Please design the rim that joins a driven wheel's tyre to its gear motor, on a mobile painting robot. We build 400 a year.

All distances are from the wheel's middle plane, positive toward the motor. The tyre is solid polyurethane, 60 mm wide, made to be bonded on a 172 mm diameter. The motor's output flange is 80 mm across and faces you at −14 mm. It has a 39.96 mm spigot standing 4 mm proud and six M8 threads, 9.8 mm deep, on a 60 mm circle. From −4 mm on, toward the motor, its 100 mm body fills the middle of the wheel. A fixed cheek plate begins at +35 mm. The far side is open.

A wheel carries 1.64 kN at rest; allow 5 kN over sills. Peak torque is 160 N m. Floors are wet at times.

The motor reaches into the wheel, so the rim is a ring with its web set to one side. The ring is 172 mm outside and 146 mm inside, which clears the 100 mm motor body by 23 mm all round. It ends at +30 mm, 5 mm short of the cheek.

The web is 10 mm thick, from −24 to −14 mm, and seats on the motor's flange. Its 40 mm bore centres on the spigot. Six 9 mm holes take M8 screws from the open side, and 18 mm screws reach 8 mm into the threads. At peak torque each screw's share is 160 / 0.03 / 6 = 0.9 kN, which the clamped joint holds by friction.

All the faces that matter are round about one axis, so the piece is turned from S235 bar and then drilled. Zinc plating keeps rust off.

The model, in build123d:

```python
"""Drive rim."""

from build123d import *

CLEAR = {3: 3.4, 4: 4.5, 5: 5.5, 6: 6.6, 8: 9, 10: 11, 12: 13.5}  # ISO 273 medium
WHEEL_W = 60
RIM_D = 172
RIM_BORE = 146
UP = (0, 0, 1)
DOWN = (0, 0, -1)
CUT = Mode.SUBTRACT


def at(point, out=UP, x=None):
    """A place whose z axis points out of the work."""
    return Location(Plane(point, x_dir=x, z_dir=out))


def circle_of(d, count, z=0, start=0, out=UP):
    return [Rot(0, 0, start + 360 * k / count) * at((d / 2, 0, z), out) for k in range(count)]


def spot(place, x=0, y=0, z=0):
    return (place * Pos(x, y, z)).position


def heading(place, x=0, y=0, z=1):
    return spot(place, x, y, z) - place.position


def sketch_of(points, plane=Plane.XY):
    """A closed outline; a third number rounds that corner."""
    with BuildSketch(plane) as outline:
        with BuildLine():
            Polyline(*[p[:2] for p in points], close=True)
        make_face()
        for p in points:
            if len(p) > 2:
                fillet(outline.vertices().sort_by_distance((p[0], p[1], 0))[0], p[2])
    return outline.sketch


def turned(points, mode=Mode.ADD, place=Location()):
    """A revolved outline of (radius, height) points."""
    revolve(place * sketch_of(points, Plane.XZ), Axis(place.position, heading(place)), mode=mode)


def holes(places, d, depth, above=0):
    """From `above` over each place down to `depth` under it."""
    with Locations(*[p * Pos(0, 0, (above - depth) / 2) for p in places]):
        Cylinder(d / 2, depth + above, mode=CUT)


RIM_SCREWS = circle_of(60, 6, -24, 0, DOWN)

r, w = RIM_D / 2, WHEEL_W / 2
with BuildPart() as rim:
    turned([(20, -24), (RIM_BORE / 2, -24), (RIM_BORE / 2, -w), (r - 1, -w), (r, 1 - w), (r, w - 1), (r - 1, w), (RIM_BORE / 2, w), (RIM_BORE / 2, -14), (20.5, -14), (20, -14.5)])
    holes(RIM_SCREWS, CLEAR[8], 12)

result = rim.part
```
